Solder blown off hot iron tips has to land in something that the operator can empty. Design that container.

It stands loose in a milled aluminium well, 46 mm wide, 120 mm long and 42 mm deep, with 6.5 mm corner radii. Two tips at 380 °C come down within 1 mm of the well's centreline, 21 mm to one side of its middle and 39 mm to the other, and stop 6 mm below the mouth. Air jets at 5 bar then blow the solder off as beads and splashes. Above the mouth keep everything at least 50 mm from the middle along the length, and no higher than 20 mm. At the end by the 21 mm tip the clamp of a wire needle hangs lower, down to 10 mm above the mouth and 13 mm off the centreline.

The operator lifts it out by hand several times a day, without tools, and knocks the solder out. Two per machine, 400 a year.

Solder must not stick, and the tray must stand 380 °C splashes. That rules out plastic and tinned sheet. It is 1 mm mild steel, blackened, since solder doesn't wet the oxide.

One laser-cut blank folds up into a box of 44 x 112 x 40 mm. That leaves a gap of 1 mm on each side and 4 mm at each end, so it lifts out even with a few beads beside it. Its rim lies 2 mm below the mouth, so the tips dip 4 mm into the tray before the air starts.

The four corners are left open, which saves welding. Each leaves a slot 1.4 mm wide, so beads up to that size can escape into the well, which has to be brushed or sucked out while the tray is away.

A rounded tab, 20 mm wide, rises 12 mm above one end wall. That is 10 mm above the mouth, enough for two fingers, and 55 mm from the middle, clear of the nearer iron. It belongs at the end by the 39 mm tip; turned round, it clears the needle's clamp by only about 3 mm.

CAD program (CadQuery, mm):

```python
"""Dross tray."""

import cadquery as cq

TRAY_W, TRAY_L, TRAY_H, TRAY_T, TRAY_TAB = 44, 112, 40, 1, 12


def folded(plane, half, height, thickness, radius):
    """The section of a bent sheet: a floor with a wall turned up at each side, half and height are those of its outside."""
    bend = radius + thickness
    return (
        cq.Workplane(plane)
        .moveTo(-half, height)
        .vLineTo(bend)
        .tangentArcPoint((bend, -bend))
        .hLineTo(half - bend)
        .tangentArcPoint((bend, bend))
        .vLineTo(height)
        .hLine(-thickness)
        .vLineTo(bend)
        .tangentArcPoint((-radius, -radius))
        .hLineTo(-half + bend)
        .tangentArcPoint((-radius, radius))
        .vLineTo(height)
        .close()
    )


def make_dross_tray():
    """Stands loose in the well, and is lifted out by its tab. The origin is the middle of its underside, 42 mm below the mouth."""
    x, y, bend = TRAY_W / 2, TRAY_L / 2, 2 * TRAY_T
    sides = folded("XZ", x, TRAY_H, TRAY_T, TRAY_T).extrude(y - bend, both=True)
    ends = folded("YZ", y, TRAY_H, TRAY_T, TRAY_T).extrude(x - bend, both=True)
    tab = (
        cq.Workplane("XZ", origin=(0, y, TRAY_H - 5))
        .rect(20, TRAY_TAB + 5, centered=(True, False))
        .extrude(TRAY_T)
        .edges("|Y")
        .fillet(4)
    )
    return sides.union(ends).union(tab)


result = make_dross_tray()
```
